Cables run along a swinging rod of a robot arm, in a groove 30 mm wide in the rod's flat outer face. They need covering over the middle of the rod, where fitters must be able to reach them. From the middle of the rod's length, folded covers close the groove beyond 217 mm on either side. The rod is 60 mm wide; its face is flat to 27 mm either side of the midline and may be tapped. The only load is the cables pressing outward as the rod swings, and the odd knock. Dust and splashes; 400 a year.

With a flat face to lie on and only a 30 mm gap to bridge, the cover can stay a flat strip. It is laser-cut from 2.28 mm S235 and painted, with no bends and no tooling.

At 430 mm long it leaves 2 mm to the folded cover at each end. At 57 mm wide it stays within the rod's edges, and its corners are rounded to 4 mm so they don't catch a sleeve or a hand.

Six 5.5 mm holes take M5 screws into the rod, so a fitter can lift the strip off. They stand in pairs 22 mm either side of the midline. That puts each thread on the land beside the groove, with 4.5 mm of metal toward the groove and about as much toward the edge. Three pairs at 190 mm pitch hold the strip down at its middle as well as near its ends.

The part in CadQuery (millimetres):

```python
"""Groove strip."""

import cadquery as cq

LOWER_ARM = 1220
SHEET = 2.28
CLEAR = {3: 3.4, 4: 4.5, 5: 5.5, 6: 6.6, 8: 9, 10: 11, 12: 13.5, 16: 17.5, 20: 22}
ROD_STRIP_SCREWS = (420, 610, 800)
STRIP_SCREWS = [(x, z) for x in ROD_STRIP_SCREWS for z in (-22, 22)]

strip = (
    cq.Workplane("XY")
    .rect(ROD_STRIP_SCREWS[-1] - ROD_STRIP_SCREWS[0] + 50, 57)
    .extrude(SHEET)
    .edges("|Z")
    .fillet(4)
    .cut(
        cq.Workplane("XY")
        .pushPoints([(x - LOWER_ARM / 2, z) for x, z in STRIP_SCREWS])
        .circle(CLEAR[5] / 2)
        .extrude(SHEET)
    )
)

result = strip
```
